Each finger of a robot's gripper is kept parallel by a bar that runs beside the driven link, from an ear on the palm to an ear on the finger. The two pivots are 112 mm apart; both ears are 8 mm thick, turn on 4 mm pins, 16 mm long and knurled over 3.5 mm at one end, and reach 6 mm past them toward the bar. The bar swings through 41° outside the driven link and comes within 28 mm of the line through that link's pins; the parts round the link's pivot reach 20 mm toward the bar. Gripping with 75 N at the fingertip, 55 mm beyond the driven link's pin, pushes on a lever of at least 28 mm, so the bar bears about 150 N in compression. Dirt and knocks are normal, and 200 a year are needed.

At 150 N strength is no issue; what matters is that the finger neither twists nor rattles. So the bar is forked at both ends and holds each pin on both sides of its ear. Two cheeks of 3.8 mm and a slot of 8.4 mm make it 16 mm wide, with 0.2 mm of play at each side of the ear.

It is 8 mm high, which leaves 2 mm of metal round each 4 mm hole, and 28 − 20 − 4 = 4 mm to the parts round the driven link's pivot. The cheeks press on a pin with 150 / (2 × 3.8 × 4) = 5 N/mm².

The slots run 12 mm in from the pins, twice what the ears need, so they swing freely and some dirt does no harm.

Milled from 6061, the bar has both pairs of holes reamed straight through the forks, so the pins stand square and parallel. The holes are 4 mm, and each pin's knurl bites into one cheek: the pins stay fixed in the bar and the ears turn on them.

CAD program (CadQuery, mm):

```python
"""Outer link."""

import cadquery as cq

EAR_T = 8
LINK_L = 112
OUTER_W, OUTER_H, FORK_L, FORK_PIN = 16, 8, 12, 4

ends = [(0, 0), (LINK_L, 0)]

forks = (
    cq.Workplane("XY")
    .pushPoints(ends)
    .box(2 * FORK_L, 2 * OUTER_H, EAR_T + 0.4)
    .edges("|Y")
    .fillet(3.2)
)

link = (
    cq.Workplane("XY")
    .pushPoints([(LINK_L / 2, 0)])
    .slot2D(LINK_L + OUTER_H, OUTER_H)
    .extrude(OUTER_W / 2, both=True)
    .cut(forks)
    .faces(">Z")
    .workplane(origin=(0, 0, 0))
    .pushPoints(ends)
    .hole(FORK_PIN)
)

result = link
```
